Each fork of a 1,500 kg stacker is a hollow beam that closes over a support leg, and this is its left wall, from the upright shank to the tip. Distances run forward from the fork's load face, sideways from its centreline and up from the floor. The leg is 73 mm wide to each side and 77 high. A top plate lies with its underside at 81: between the walls up to 40.5, then 195 wide over them, and it narrows from 820 onward by 19° a side to a tip at 980. A nose plate closes the fork between the walls from 957 to 969. The carriage plate, 25 mm thick, stands 10 to 35 behind the load face and takes the shank up to a height of 170. The wall bears 3.68 kN at 600 and must clear the floor by 15 or more; its outer face may lie at most 100 from the centreline. 600 a year are needed.

The wall has about 25 mm between leg and pallet and carries a long bending arm. I cut it from 20 mm S355 plate, shank and blade in one piece, so that no weld crosses the heel. Set flush with the top plate's edge, it leaves 4.5 mm to the leg.

The shank is 73 mm deep. At its middle the load gives 3.68 kN × 637 mm / 17,760 mm³ = 132 MPa. A 40 mm radius leads into the blade, which is 62 mm high there; on its own it sees 161 MPa, with a peak of about 195 in the radius, and less once the top plate is welded on. At this thickness S355 yields at 345.

The underside starts 19 mm above the floor, where the moment is largest, and rises to 35 along the blade. Over the last 140 mm it slopes up to 47, to lead the tip in. The plate is bent inward by 19° at 820 with an inside radius of 60 mm, three times its thickness.

The model, in FreeCAD:

```python
"""Left fork side, at -x. The fork's centreline is x = 0 and the floor z = 0; the load face stands at y = 435."""

import math
import FreeCAD as App
import Part
from FreeCAD import Vector

FORK_W, FORK_TOP, FORK_T, FORK_SIDE_T, FORK_LOW = 195, 87, 6, 20, 19
FORK_TIP, FORK_TAPER_Y, FORK_TAPER, NOSE_Y = 1415, 1255, 19, (1392, 1404)
FORK_KNEE, FORK_RISE = (640, 25), (35, 48)  # the underside rises from the heel, to these heights at the taper and the tip
SHANK_Y, SHANK_TOP, HEEL, HEEL_R = (362, 435), 170, (382, 39), 40  # the heel sees 195 MPa at rated load


def sin(angle):
    return math.sin(math.radians(angle))


def cos(angle):
    return math.cos(math.radians(angle))


def tan(angle):
    return math.tan(math.radians(angle))


def profile(points):
    """Face: a closed outline with its corner radii."""
    corners = []
    for k, (x, y, z, *radius) in enumerate(points):
        here = Vector(x, y, z)
        if not radius:
            corners.append([here])
            continue
        r = radius[0]
        before = (Vector(*points[k - 1][:3]) - here).normalize()
        after = (Vector(*points[(k + 1) % len(points)][:3]) - here).normalize()
        middle = (before + after).normalize()
        half = before.getAngle(after) / 2
        reach = r / math.tan(half)
        corners.append([here + before * reach, here + middle * (r / math.sin(half) - r), here + after * reach])
    edges = []
    for corner, following in zip(corners, corners[1:] + corners[:1]):
        if len(corner) == 3:
            edges.append(Part.Arc(*corner).toShape())
        edges.append(Part.makeLine(corner[-1], following[0]))
    return Part.Face(Part.Wire(edges))


FORK_SIDE_END = NOSE_Y[1] + 2


def fork_half(y):
    return FORK_W / 2 - (y - FORK_TAPER_Y) * tan(FORK_TAPER)


def make_left_fork_side():
    under = FORK_TOP - FORK_T
    outer = -FORK_W / 2
    inward = Vector(cos(FORK_TAPER), -sin(FORK_TAPER), 0) * FORK_SIDE_T  # through the sheet, past the bend
    end = Vector(-fork_half(FORK_SIDE_END), FORK_SIDE_END, FORK_LOW)
    inner_end = end + inward

    # the bent sheet, seen from above
    side = profile([
        (outer, SHANK_Y[0], FORK_LOW),
        (outer, FORK_TAPER_Y, FORK_LOW, 4 * FORK_SIDE_T),
        (end.x, end.y, FORK_LOW),
        (inner_end.x, inner_end.y, FORK_LOW),
        (outer + FORK_SIDE_T, FORK_TAPER_Y - FORK_SIDE_T * tan(FORK_TAPER / 2), FORK_LOW, 3 * FORK_SIDE_T),
        (outer + FORK_SIDE_T, SHANK_Y[0], FORK_LOW),
    ]).extrude(Vector(0, 0, SHANK_TOP - FORK_LOW))

    # its outline, seen from the side
    outline = [(SHANK_Y[0], HEEL[1]), (HEEL[0], FORK_LOW), (SHANK_Y[1] + HEEL_R, FORK_LOW), FORK_KNEE,
               (FORK_TAPER_Y - FORK_SIDE_T, FORK_RISE[0]), (FORK_TIP, FORK_RISE[0]),
               (FORK_TIP, under), (SHANK_Y[1], under, HEEL_R), (SHANK_Y[1], SHANK_TOP, 20), (SHANK_Y[0], SHANK_TOP, 5)]
    side = side.common(profile([(-FORK_W, *p) for p in outline]).extrude(Vector(FORK_W, 0, 0)))

    # the tip's lead-in
    lead_in = [(FORK_SIDE_T, FORK_RISE[0]), (170, FORK_RISE[0]), (170, FORK_RISE[1])]
    flank = [(outer + u * sin(FORK_TAPER), FORK_TAPER_Y + u * cos(FORK_TAPER), v) for u, v in lead_in]
    return side.cut(profile(flank).extrude(inward))


result = make_left_fork_side()
Part.show(result)
```
